This lid closes the encoder space at the rear of a servo motor, and comes off for service.
- It centres in a bore of 102 mm, 7 deep, in the encoder housing, and seals there with a 2 mm O-ring.
- Four M4 screws at (±39.3, ±39.3) mm from the axis hold it and go on through the housing.
- A circuit board with plugs and looped leads stands 7 mm out of the housing. To leave the leads some slack, keep 15 mm clear beyond the joint, within a circle of 86 mm.
- Coolant spray and dust, IP65.
- After years in place the O-ring sticks, and a fitter has only a screwdriver.
- 3,000 a year.

A shallow cup with a thin wall suits die casting, in A380. The end wall is 3 mm thick, and the cup is 22 mm high, so 19 mm of depth is clear for the board and its leads. Its inside narrows to about 93 mm at the floor.

A 5 mm flange with four lugs takes the screws. Below it, the pilot is turned to 101.92 mm, 0.08 under its bore and 6 long. The floor of its groove lies 1.6 mm inside the bore, which squeezes the O-ring by a fifth. Because the seal is radial, it doesn't depend on how hard the screws are tightened.

Two notches, 10 mm wide and 1.5 deep, are milled into the underside of the flange on opposite sides. A screwdriver levers there, away from the sealing bore.

The model, in CadQuery:

```python
"""Encoder cover. z = 0 lies on the encoder housing; the pilot points to +Z, into the housing, and the cup to -Z."""

from math import acos, cos, degrees, hypot, radians, sin, tan
import cadquery as cq

STOCK = 0.5
DRAFT = 1
LEAD = 0.5  # lead-in chamfers
PLAY = 0.08  # pilots in their bores
CLEARANCE = {2.5: 2.9, 3: 3.4, 4: 4.5, 5: 5.5, 6: 6.6}
CORD_GROOVE_W = 2.5
CORD_GROOVE_DEPTH = 1.6
PILOT_D, PILOT_BORE, PILOT_L = 102, 94, 6  # for the encoder housing and its cover
CAN_D, CAN_L = 110, 44
LUG_PITCH, LUG_R, LUG_BLEND = 78.6, 6, 2
LUGS = [(i * LUG_PITCH / 2, j * LUG_PITCH / 2) for i in (1, -1) for j in (1, -1)]
COVER_D, COVER_H, COVER_FLANGE_T, COVER_WALL, COVER_EDGE_R = 101, 22, 5, 3, 2
PRY_AT, PRY_W, PRY_R, PRY_DEPTH = 54.5, 10, 3, 1.5  # two notches for a screwdriver under the cover's flange
PILOT_R = (PILOT_D - PLAY) / 2
PILOT_GROOVE = 1.5


def slope(angle):
    return tan(radians(angle))


def polar(r, angle):
    return (r * cos(radians(angle)), r * sin(radians(angle)))


def turned(profile):
    """The solid that a closed profile sweeps about Z."""
    return cq.Workplane("XZ").polyline(profile).close().revolve(360, (0, 0, 0), (0, 1, 0))


def ring(inner, outer, z0, z1):
    return turned([(inner, z0), (outer, z0), (outer, z1), (inner, z1)])


def cord_groove(bore, shoulder, way, land):
    """The O-ring's groove in a pilot that stands toward way."""
    return ring(bore / 2 - CORD_GROOVE_DEPTH, bore / 2 + 1, shoulder + way * land, shoulder + way * (land + CORD_GROOVE_W))


PILOT = [(PILOT_R, 0), (PILOT_R, PILOT_L - 2 * LEAD), (PILOT_R - LEAD, PILOT_L), (PILOT_BORE / 2 - 1, PILOT_L)]


def lugged_outline(d, lug_r, blend, z):
    """A circle with four lugs, blended into it by arcs of radius blend."""
    r = d / 2
    reach = hypot(LUG_PITCH / 2, LUG_PITCH / 2)
    # angle at the centre between a lug and the centre of its blend
    swing = degrees(acos((reach**2 + (r + blend) ** 2 - (lug_r + blend) ** 2) / (2 * reach * (r + blend))))

    def on_lug(angle, side):
        cx, cy = polar(reach, angle)
        bx, by = polar(r + blend, angle + side * swing)
        k = lug_r / (lug_r + blend)
        return (cx + k * (bx - cx), cy + k * (by - cy))

    outline = cq.Workplane("XY", origin=(0, 0, z)).moveTo(*polar(r, swing - 45))
    for angle in (45, 135, 225, 315):
        outline = (
            outline.threePointArc(polar(r, angle - 45), polar(r, angle - swing))
            .tangentArcPoint(on_lug(angle, -1), relative=False)
            .tangentArcPoint(on_lug(angle, 1), relative=False)
            .tangentArcPoint(polar(r, angle + swing), relative=False)
        )
    return outline.close().val()


def encoder_cover_casting():
    shrunk = CAN_L * slope(DRAFT)
    top, crown, inside = -COVER_H, COVER_D / 2 - (COVER_H - COVER_FLANGE_T) * slope(DRAFT), COVER_D / 2 - COVER_WALL
    floor = (inside - (COVER_H + PILOT_L) * slope(1.5), top + COVER_WALL)

    # the flange narrows from the joint toward the cup
    d, lug_r = CAN_D - 2 * shrunk, LUG_R - shrunk
    inset = (STOCK + COVER_FLANGE_T) * slope(2 * DRAFT)
    flange = cq.Solid.makeLoft(
        [
            lugged_outline(d - 2 * inset, lug_r - inset, LUG_BLEND + inset, -COVER_FLANGE_T),
            lugged_outline(d, lug_r, LUG_BLEND, STOCK),
        ],
        True,
    )
    cup = turned(
        [
            (0, top),
            (crown, top),
            (COVER_D / 2, -COVER_FLANGE_T),
            (COVER_D / 2, STOCK),
            (PILOT_R + STOCK + 0.2, STOCK),
            (PILOT_R + STOCK, PILOT_L + STOCK),
            (0, PILOT_L + STOCK),
        ]
    ).edges("<Z").fillet(COVER_EDGE_R)
    cavity = turned(
        [(0, floor[1]), floor, (inside, PILOT_L + STOCK), (0, PILOT_L + STOCK)]
    ).edges("<Z").fillet(1.5)
    return cq.Workplane(obj=flange).union(cup).cut(cavity)


cover = (
    encoder_cover_casting()
    .cut(turned([(CAN_D, 0), *PILOT, (PILOT[-1][0], COVER_H), (CAN_D, COVER_H)]))
    .cut(cord_groove(PILOT_D, 0, 1, PILOT_GROOVE))
    .cut(cq.Workplane("XY").pushPoints(LUGS).circle(CLEARANCE[4] / 2).extrude(-COVER_H))
    .cut(
        cq.Workplane("XY")
        .pushPoints([(0, PRY_AT), (0, -PRY_AT)])
        .slot2D(PRY_W, 2 * PRY_R)
        .extrude(-PRY_DEPTH)
    )
)

result = cover
```
